The user's knob turns this shaft, which screws up 0.9 mm to raise an iron thermostat's setting. Heights are from the underside of its stop collar.

- Knob: 6 mm shaft, 5 mm over the flat for at least 20 mm, end 24.5 mm up. The flat faces 60° clockwise from the collar's lug.
- Collar: 1.2 mm thick, 7.1 mm hole with twelve 1 mm serrations on a 7 mm circle, one in line with the lug. It must be held against 1 N m; its stop throws 85 N sideways.
- Wave spring under the collar, 8.6 mm bore, 30 to 53 N.
- Steel bush, M6 × 1, from 2.2 to 8.2 mm down at the lowest setting. The shaft may have to stand 0.5 mm higher or lower.
- A sliding ceramic pin, 2.5 × 9 mm, ends 12.2 mm down. An M2.5 × 8 set screw above it must adjust it by 1.2 mm either way, from the knob end.
- Live metal 11.5 mm down: keep 1.5 mm.

200,000 a year.

Everything here is round except one flat, so the shaft is turned from bar and the flat milled. The collar is fixed by staking, which needs ductile metal: unleaded C260 brass, which also runs well in a steel thread.

The collar rests on an 8 mm shoulder, small enough for the spring's bore. A raised rim on the 7 mm seat is driven over it and into the twelve serrations. At 1 N m each tooth takes 24 N, about 90 MPa.

Below, 6.5 mm of M6 keeps at least 5.3 mm of full thread engaged at the drawn height. A 4.6 mm relief above the thread lets the shaft stand 0.5 mm lower. The stop's 85 N bends that neck to only 31 MPa.

The shaft is hollow so that the set screw can be reached from the top: 3 mm bore, 20 mm deep, then the M2.5 thread, then 2.7 mm for the sliding pin. The lower end stops 9 mm down, 2.5 mm from live metal.

The model, in OpenSCAD:

```openscad
// Shaft. Origin at its lower end, 9 mm below the collar's underside.
// Before staking, the teeth's metal is a higher rim on the collar's seat.

$fn = 96;
eps = 0.01;

thread_d = 6;
collar_t = 1.2;
serration_d = 1;
serrations = 12;
shaft_d = 6;
shaft_len = 33.5;
top_chamfer = 0.3;
shoulder_d = 8;
shoulder_t = 0.5;
shoulder_h = 9;
end_chamfer = 0.6;
relief_d = 4.6;
relief_len = 2;
flat_across = 5;
flat_len = 22;
// the collar's seat, and its rim once it is staked
seat_d = 7;
seat_len = 2.4;
rim_d = 7.4;
// each stake spreads over the collar and down into a serration
tooth_d = 1.2;
tooth_h = 0.4;
tooth_depth = 0.6;
bore_d = 3;
bore_mouth = 3.8;
bore_depth = 20;
screw_d = 2.5;
pin_bore = 2.7;
pin_depth = 7;
thread_len = shoulder_h - shoulder_t - relief_len;
staked = true;

collar_top = shoulder_h + collar_t;
point = tan(31);
seat_top = staked ? collar_top + tooth_h : shoulder_h + seat_len;
floor = shaft_len - bore_depth;
core = screw_d / 2;

module body() {
    rotate_extrude()
        polygon([
            [pin_bore / 2, 0],
            [thread_d / 2 - end_chamfer, 0],
            [thread_d / 2, end_chamfer],
            [thread_d / 2, thread_len],
            [relief_d / 2, thread_len],
            [relief_d / 2, shoulder_h - shoulder_t],
            [shoulder_d / 2, shoulder_h - shoulder_t],
            [shoulder_d / 2, shoulder_h],
            [seat_d / 2, shoulder_h],
            [seat_d / 2, seat_top - top_chamfer],
            [seat_d / 2 - top_chamfer, seat_top],
            [shaft_d / 2, seat_top],
            [shaft_d / 2, shaft_len - top_chamfer],
            [shaft_d / 2 - top_chamfer, shaft_len],
            [bore_mouth / 2, shaft_len],
            [bore_d / 2, shaft_len - (bore_mouth - bore_d) / 2],
            [bore_d / 2, floor],
            [core, floor - (bore_d / 2 - core) * point],
            [core, pin_depth + (pin_bore / 2 - core) * point],
            [pin_bore / 2, pin_depth]
        ]);
}

module flat() {
    translate([flat_across - shaft_d / 2, -shaft_d / 2, shaft_len - flat_len])
        cube([shaft_d, shaft_d, flat_len + eps]);
}

module rim() {
    linear_extrude(tooth_h)
        difference() {
            circle(d = rim_d);
            circle(d = shaft_d - 2 * eps);
        }
}

module stake() {
    cylinder(d = tooth_d, h = tooth_h);
    translate([0, 0, -tooth_depth])
        cylinder(d = serration_d, h = tooth_depth + eps);
}

union() {
    difference() {
        body();
        flat();
    }
    if (staked)
        translate([0, 0, collar_top]) {
            rim();
            for (i = [0 : serrations - 1])
                rotate(i * 360 / serrations)
                    translate([seat_d / 2, 0, 0])
                        stake();
        }
}
```
